A control board on a robot mower sits in an open-topped metal box, and the box needs a lid that keeps splashing water out. The box is 150 mm long and 180 mm wide outside, and its rim stands 67.1 mm above its underside. A 5 mm foam gasket glued into the lid has to be squeezed to 3.4 mm on that rim.

On each of the two sides that are 180 mm apart, the box has two pilot holes for 3.5 mm tapping screws, 45 mm to each side of the middle and 62 mm above the underside. The lid comes off for service, and cables run over it. Each machine has one, so 200 a year.

A shallow tray with four folded sides does this without tooling. I use 1.5 mm 5052-H32 aluminium: it folds without cracking and needs no paint in the wet.

The sides are 16 mm deep outside, so they reach 11 mm below the box's rim. Splashed water runs off their edges instead of at the gasket. The screws sit 10 mm below the lid's top. With that distance fixed, driving them sets the gasket at about 3.4 mm, and nobody has to judge the squeeze.

Inside, the tray measures 180.6 mm between the screwed sides. At 180 mm, exactly what the box measures outside, it would have no play, and folding can put each part out by some 0.3 mm, so many lids would jam. The extra 0.6 mm gives 0.3 mm of play at each side; the screws then pull the sides in by that little. The other way it also has 0.3 mm of play at each end. The screw holes are 4 mm. The corners stay open, because they lie outside the gasket.

The part in FreeCAD (millimetres):

```python
"""Box lid, drawn upside down: the outer face of its top lies on z = 0 and its sides point up. x runs along the box's 150 mm."""

import FreeCAD as App
import Part
from FreeCAD import Vector
from math import sqrt

SIDES = (-1, 1)  # left, right
THIN = 1.5
BOX = (150, 180, 72)
LID_SCREW_X = 45
LID_DROP = 16


def fold(x, half, height):
    """Bends a flange up from the edge at x of a sheet that lies on z = 0."""
    r = 2 * THIN
    c = sqrt(0.5)

    def point(dx, z):
        return Vector(x + dx, -half, z)

    edges = [
        Part.Arc(point(0, 0), point(r * c, r - r * c), point(r, r)).toShape(),
        Part.LineSegment(point(r, r), point(r, height)).toShape(),
        Part.LineSegment(point(r, height), point(THIN, height)).toShape(),
        Part.LineSegment(point(THIN, height), point(THIN, r)).toShape(),
        Part.Arc(point(THIN, r), point(THIN * c, r - THIN * c), point(0, THIN)).toShape(),
        Part.LineSegment(point(0, THIN), point(0, 0)).toShape(),
    ]
    return Part.Face(Part.Wire(edges)).extrude(Vector(0, 2 * half, 0))


def tray(half_x, half_y, height):
    """Four sides folded up: rear, right, front, left."""
    x, y = half_x - 2 * THIN, half_y - 2 * THIN
    sheet = Part.makeBox(2 * x, 2 * y, THIN, Vector(-x, -y, 0))
    sides = []
    for angle, reach, half in ((0, x, y), (90, y, x), (180, x, y), (270, y, x)):
        side = fold(reach, half - 0.5, height)
        side.rotate(Vector(0, 0, 0), Vector(0, 0, 1), angle)
        sides.append(side)
    return sheet.multiFuse(sides).removeSplitter()


def make_box_lid():
    half_x, half_y = BOX[0] / 2 + THIN + 0.3, BOX[1] / 2 + THIN + 0.3  # 0.3 of play on all four sides of the box
    part = tray(half_x, half_y, LID_DROP)
    for s in SIDES:
        part = part.cut(Part.makeCylinder(4 / 2, 2 * half_y + 2, Vector(s * LID_SCREW_X, -half_y - 1, 10), Vector(0, 1, 0)))
    return part


result = make_box_lid()
Part.show(result)
```
